When a hired robot overruns its turning range, a sliding collar hits an end stop. This part stands between the collar and the cast base, and is thrown away after a full crash. There is one at each end of the travel.

- It stands in a round socket, 80.2 mm wide and 10 mm deep, in the casting. The collar first touches it 160 mm from the casting's face.
- The collar is 177.8 mm in diameter and strikes squarely.
- A guide rod of 50.8 mm runs through the middle.
- The fork that pushes the collar passes round this part with an opening of 90 mm.
- Energy to absorb: 11 kJ in one blow, with as even a force as possible, so that the casting survives.
- Hosed down and left outdoors.
- 600 a year.

A spring would give the 11 kJ back to the arm. Steel that folds up keeps it, and the part is scrapped anyway, so it can be a plain length of tube: S235, 76.2 × 3 mm, sawn to 170 mm and powder-coated against rust. Soft steel folds instead of splitting.

The size follows from the room. Outside, the tube passes the 90 mm fork with 7 mm on each side. Inside, 9.7 mm to the rod leave space for the folds.

We estimate a mean folding force of 130 kN, and 210 kN for the first fold. Of the 160 mm that stand free, about 115 can fold: 130 kN × 0.115 m = 15 kJ, against 11 needed. These forces have to be tested on sample tubes before the casting is released.

The tube is 4 mm smaller than its socket, because the socket is left as cast. The gap is filled when the tube is bedded in.

The part in CadQuery (millimetres):

```python
"""Crush tube."""

import cadquery as cq

CRUSH_D = 76.2
CRUSH_WALL = 3
CRUSH_LENGTH = 170

result = (
    cq.Workplane("XY")
    .circle(CRUSH_D / 2)
    .circle(CRUSH_D / 2 - CRUSH_WALL)
    .extrude(CRUSH_LENGTH)
)
```
